This 452 mm beam of a screw-driven linear actuator guides a carriage loaded with 2,630 N down or 1,520 N sideways, whose balls push a rail outward with up to 3.3 kN. In mm across and up from the screw's axis, it holds two hardened rails, 4.7 × 8, at (±17.05, 22), one fixed by ten M4 screws and one set by a 16° wedge, 7.9 wide on top, which ten more move 1.8 up or down; passes a 24 mm nut carrier with a 16 mm neck, 25.8 wide above 16, and ball returns 28 wide above 17.6; clears the carriage's end caps, which reach down to 32.3 outside ±20; supports a 38 mm sealing band at 35.3 on magnet strips, 2 × 1.5, at ±17; grips 26.4 mm rubber stops; and takes, at each end, 3 mm dowels at (±11.3, −13.4) and M4 screws at (±27.5, 10.7) and (±21, −13.5). Nuts 9.5 × 4.8 slide below at ±12.7, and nuts 14 × 3.2, 23 long, enter one side with the ends closed; 1,000 a year, in dust and splashes.

A constant section with slots along its whole length, needed 1,000 times a year, suits extrusion in 6063-T6. Only the seats, slit, holes and side entry are milled.

The outward push of up to 3.3 kN wants to open the slot. Each side is therefore a truss, with a 2 mm post and a 2 mm brace between chambers, which also save weight.

The fixed rail lies against a milled shoulder. A 1 mm slit, and a chamber beside it, leave the roof of its seat hinged on the outer wall, 1.9 mm thick and 1.4 mm at its fine groove, so the screws draw the roof down onto the rail. The other seat opens into a pocket with a 16° wall, where 1.8 mm of wedge travel gives 1.8 × tan 16° = 0.5 mm of setting.

The 25.4 mm bore clears the nut carrier by 0.7 mm and squeezes the stops by 1 mm. At one end the lower lip of one side slot is cut away for 27 mm, so that nuts can enter there.

The part in CadQuery (millimetres):

```python
"""Body.

x runs along it from its drive end; y and z count from the screw's axis. The near side (-y) holds the fixed rail,
and the far side (+y) the wedge. A head with the screw's bearings closes each end; the idle end is the one away from the drive.
"""

import math
import cadquery as cq

SIDES = (1, -1)
EDGE_BREAK = 0.3
LEAD_IN = 0.5
M4 = (4, 0.7, 3.3)
M4_CLEAR = 4.5
PILOT_PITCHES = 4  # a blind hole is drilled so far past its thread
DOWEL_D = 3
DOWEL_DEPTH = 6.5
DOWEL_TIGHT = 2.98
BODY_L, BODY_W = 452, 65
BODY_BOTTOM, BODY_TOP = -24, 32
BODY_R = 1
WALL, DECK, HAUNCH, CHAMBER_R = 1.6, 3, 3, 0.8  # round the chambers, and under the rail pockets
POST, BRACE = 2, 2  # each side is a truss against the balls' outward push
BRACE_LINE = ((16.5, -1.25), (26, 13))  # its middle and its upper end
LIP_Y, LIP_TOP = 19.5, 35.3
SLOT_Y = 14.5  # under the band
BORE_D, THROAT_Y, THROAT_TOP = 25.4, 11, 15  # round the screw
LINE_Z, LINE_DEPTH = 19.5, 0.5  # the fine groove along each side
STRIP_Y, STRIP_W, STRIP_T, STRIP_PLAY = 17, 2, 1.5, 0.15  # magnet strips
SIDE_SLOT_Z, SIDE_MOUTH, SIDE_LIP = -2.2, 7.8, 2.2
SIDE_ROOM_W, SIDE_ROOM_T = 17.2, 4.5  # behind the lips
NOTCH_L, NOTCH_R = 27, 2.2  # side entry to the slot, at the idle end
FOOT_SLOT_Y, FOOT_MOUTH, FOOT_LIP = 12.7, 5.6, 2  # bottom T-slots
FOOT_ROOM_W, FOOT_ROOM_T = 10, 5.2
UPPER_PORT, LOWER_PORT, PORT_BOSS, PORT_DEPTH = (27.5, 10.7), (21, -13.5), 7.6, 13  # for the heads' screws
PORTS = [(s * y, z) for s in SIDES for y, z in (UPPER_PORT, LOWER_PORT)]
HEAD_DOWEL, HEAD_DOWEL_BOSS = (11.3, -13.4), 6.2  # jigged from the fixed rail's seat, they put both bearings on the nut's line
HEAD_DOWELS = [(s * HEAD_DOWEL[0], HEAD_DOWEL[1]) for s in SIDES]
RAIL_SCREW_Y, RAIL_SCREW_PITCH, RAIL_SCREWS = 24.5, 47, 10
RAIL_SCREW_BORE = 11
RAIL_SCREW_SINK = 3
WEDGE_SCREW_HOLE, RAIL_SCREW_THREAD = 5.2, 9.2  # the far row shifts with the wedge; the near row screws into the body
RAIL_SCREW_XS = [BODY_L / 2 + (k - (RAIL_SCREWS - 1) / 2) * RAIL_SCREW_PITCH for k in range(RAIL_SCREWS)]
TRACK_Y, TRACK_Z = 13.7, 22  # centre of the loaded row
RAIL_GAP = 1
RAIL_T = 4.7
RAIL_H = 8
RAIL_BACK = TRACK_Y + RAIL_GAP + RAIL_T
SEAT_PLAY, SEAT_RELIEF, SEAT_MOUTH = 0.03, 0.5, (16, 11.6)  # a slip fit; the lead-in's place and diameter
SEAT_BOTTOM, SEAT_TOP = TRACK_Z - RAIL_H / 2, TRACK_Z + RAIL_H / 2 + SEAT_PLAY
PINCH_SLIT, HINGE_YS, HINGE_FLOOR = 1, (27.6, 30.6), 15  # slit and chamber leave the near seat's roof hinged on the outer wall
WEDGE_TOP, WEDGE_H, WEDGE_W, WEDGE_FACE = 24.5, 6.2, 7.9, 3.5
WEDGE_ANGLE, WEDGE_TRAVEL, TAKE_UP = 16, 1.8, 0.6  # greased, it backs off with its screws; it sets the rail 0.5 in or out
POCKET_FLOOR, POCKET_ROOF = WEDGE_TOP - WEDGE_H - WEDGE_TRAVEL, WEDGE_TOP + WEDGE_TRAVEL
POCKET_KNEE = WEDGE_TOP - WEDGE_FACE - WEDGE_TRAVEL  # the slanted wall is upright below this, which keeps its root thick
POCKET_R, ROOT_R = 0.8, 2.2


def across(x, way=1):
    """The plane across the axis at x, facing +x or -x."""
    return cq.Workplane(cq.Plane(origin=(x, 0, 0), xDir=(0, way, 0), normal=(way, 0, 0)))


def pilot_depth(thread, depth):
    return depth + PILOT_PITCHES * thread[1]


def patch(y0, y1, z0, z1):
    """A bar as long as the body, between its edges."""
    return cq.Workplane("YZ").center(y0, z0).rect(y1 - y0, z1 - z0, centered=False).extrude(BODY_L)


def prism(*points):
    """A bar as long as the body, with corners (y, z)."""
    return cq.Workplane("YZ").polyline(points).close().extrude(BODY_L)


def wedge_y(z):
    """The slanted face that the wedge climbs."""
    return RAIL_BACK + WEDGE_W + (WEDGE_TOP - z) * math.tan(math.radians(WEDGE_ANGLE))


def body_chambers():
    """The far side's hollows. Between them stand the post behind the side slot and the brace from its top to the base"""
    room_in, room_low = BODY_W / 2 - SIDE_LIP - SIDE_ROOM_T, SIDE_SLOT_Z - SIDE_ROOM_W / 2
    foot_out = FOOT_SLOT_Y + FOOT_ROOM_W / 2 + WALL
    floor, foot_roof, under = BODY_BOTTOM + WALL, BODY_BOTTOM + FOOT_LIP + FOOT_ROOM_T + WALL, POCKET_FLOOR - DECK
    post = room_in - POST
    outer, top = BODY_W / 2 - WALL, room_low - WALL
    (brace_y, brace_z), (end_y, end_z) = BRACE_LINE
    brace_l = 2 * math.dist(*BRACE_LINE)
    brace_angle = math.degrees(math.atan2(end_z - brace_z, end_y - brace_y))
    return (
        cq.Sketch()
        .polygon([
            (THROAT_Y, foot_roof), (foot_out, foot_roof), (foot_out, floor), (post, floor), (post, under - HAUNCH), (post - HAUNCH, under),
            (SLOT_Y + WALL, under), (THROAT_Y, 0), (THROAT_Y, foot_roof),
        ])
        .push([((room_in + outer) / 2, (floor + top) / 2)])
        .rect(outer - room_in, top - floor)
        .push([(0, 0)])
        .circle(BORE_D / 2 + WALL, mode="s")
        .push([(brace_y, brace_z)])
        .slot(brace_l, BRACE, brace_angle, mode="s")
        .push([LOWER_PORT])
        .circle(PORT_BOSS / 2, mode="s")
        .push([HEAD_DOWEL])
        .circle(HEAD_DOWEL_BOSS / 2, mode="s")
        .reset()
        .clean()
        .vertices()
        .fillet(CHAMBER_R)
        .reset()
    )


def body_section():
    """The extrusion: bore, top slot, both rail seats, the wedge's pocket, four T-slots, screw ports and chambers."""
    side = BODY_W / 2
    room_out, room_in = side - SIDE_LIP, side - SIDE_LIP - SIDE_ROOM_T
    room_low, room_high = SIDE_SLOT_Z - SIDE_ROOM_W / 2, SIDE_SLOT_Z + SIDE_ROOM_W / 2
    foot_in, foot_out = FOOT_SLOT_Y - FOOT_ROOM_W / 2, FOOT_SLOT_Y + FOOT_ROOM_W / 2
    foot_roof = BODY_BOTTOM + FOOT_LIP + FOOT_ROOM_T
    throat_z = math.sqrt(BORE_D**2 / 4 - THROAT_Y**2)
    ledge, root = RAIL_BACK - TAKE_UP, wedge_y(POCKET_KNEE)
    half = (
        patch(0, side, BODY_BOTTOM, BODY_TOP)
        .edges("|X and >Y")
        .fillet(BODY_R)
        .union(patch(0, LIP_Y, BODY_TOP, LIP_TOP))
        .cut(cq.Workplane("YZ").circle(BORE_D / 2).extrude(BODY_L))
        .cut(prism((0, 0), (THROAT_Y, throat_z), (SLOT_Y, THROAT_TOP), (SLOT_Y, LIP_TOP), (0, LIP_TOP)))
        .cut(patch(0, RAIL_BACK, SEAT_BOTTOM, SEAT_TOP))
        .cut(patch(STRIP_Y - STRIP_W / 2 - STRIP_PLAY, STRIP_Y + STRIP_W / 2 + STRIP_PLAY, LIP_TOP - STRIP_T - STRIP_PLAY, LIP_TOP))
        .cut(patch(room_in, room_out, room_low, room_high))
        .cut(patch(room_out, side, SIDE_SLOT_Z - SIDE_MOUTH / 2, SIDE_SLOT_Z + SIDE_MOUTH / 2))
        .cut(patch(foot_in, foot_out, BODY_BOTTOM + FOOT_LIP, foot_roof))
        .cut(patch(FOOT_SLOT_Y - FOOT_MOUTH / 2, FOOT_SLOT_Y + FOOT_MOUTH / 2, BODY_BOTTOM, foot_roof))
        .cut(cq.Workplane("YZ").center(side, LINE_Z).polygon(4, 2 * LINE_DEPTH).extrude(BODY_L))
        .cut(cq.Workplane("YZ").placeSketch(body_chambers()).extrude(BODY_L))
    )
    pocket = (
        prism((ledge, POCKET_FLOOR), (root, POCKET_FLOOR), (root, POCKET_KNEE), (wedge_y(POCKET_ROOF), POCKET_ROOF), (ledge, POCKET_ROOF))
        .edges(cq.selectors.NearestToPointSelector((BODY_L / 2, root, POCKET_FLOOR)))
        .fillet(ROOT_R)
        .edges(cq.selectors.NearestToPointSelector((BODY_L / 2, wedge_y(POCKET_ROOF), POCKET_ROOF)))
        .fillet(POCKET_R)
    )
    hinge = patch(-HINGE_YS[1], -HINGE_YS[0], HINGE_FLOOR, POCKET_ROOF + CHAMBER_R).edges("|X").fillet(CHAMBER_R)
    # the chamber under the bore
    keel = patch(POST - foot_in, foot_in - POST, BODY_BOTTOM + WALL, -BORE_D / 2 - WALL).edges("|X").fillet(CHAMBER_R)
    return (
        half.mirror("XZ", union=True)
        .cut(pocket)
        .cut(patch(-RAIL_BACK - SEAT_RELIEF, 2 * SEAT_RELIEF - RAIL_BACK, SEAT_BOTTOM - SEAT_RELIEF, SEAT_BOTTOM + 2 * SEAT_RELIEF))  # clears the fixed rail's corner
        .cut(hinge)
        .cut(keel)
        .cut(cq.Workplane("YZ").pushPoints(PORTS).circle(M4[2] / 2).extrude(BODY_L))
    )


# the near row of screws draws this slit shut on the fixed rail
body = body_section().cut(patch(-HINGE_YS[1], 0, SEAT_TOP - PINCH_SLIT, SEAT_TOP))

for y, hole, bottom in ((RAIL_SCREW_Y, WEDGE_SCREW_HOLE, WEDGE_TOP), (-RAIL_SCREW_Y, M4_CLEAR, SEAT_TOP)):
    body = (
        body.copyWorkplane(cq.Workplane("XY", origin=(0, 0, LIP_TOP)))
        .pushPoints([(x, y) for x in RAIL_SCREW_XS])
        .cboreHole(hole, RAIL_SCREW_BORE, LIP_TOP - BODY_TOP + RAIL_SCREW_SINK, LIP_TOP - bottom)
    )
body = (
    body.copyWorkplane(cq.Workplane("XY", origin=(0, 0, SEAT_TOP - PINCH_SLIT)))
    .pushPoints([(x, -RAIL_SCREW_Y) for x in RAIL_SCREW_XS])
    .cboreHole(M4[2], M4[0], RAIL_SCREW_THREAD, pilot_depth(M4, RAIL_SCREW_THREAD))
)

for end in (across(0, -1), across(BODY_L)):
    body = (
        body.copyWorkplane(end)
        .pushPoints(PORTS)
        .hole(M4[0], PORT_DEPTH)
        .copyWorkplane(end)
        .pushPoints(HEAD_DOWELS)
        .cskHole(DOWEL_TIGHT, DOWEL_D + 2 * EDGE_BREAK, 90, DOWEL_DEPTH)
        .copyWorkplane(end)
        .pushPoints([(0, 0)])
        .cskHole(BORE_D - 2, BORE_D + 2 * LEAD_IN, 90, 2)
    )
body = (
    body.copyWorkplane(across(BODY_L))
    .pushPoints([(s * SEAT_MOUTH[0], TRACK_Z) for s in SIDES])
    .cskHole(RAIL_H / 2, SEAT_MOUTH[1], 90, RAIL_H)
)

# the lower lip is cut away, so that switches and nuts go in with the heads on
notch = (
    cq.Workplane("XZ", origin=(0, -BODY_W / 2, 0))
    .center(BODY_L - NOTCH_L, SIDE_SLOT_Z - SIDE_ROOM_W / 2)
    .rect(2 * NOTCH_L, SIDE_ROOM_W / 2, centered=False)
    .extrude(-SIDE_LIP)
    .edges("|Y")
    .fillet(NOTCH_R)
)

result = body.cut(notch)
```
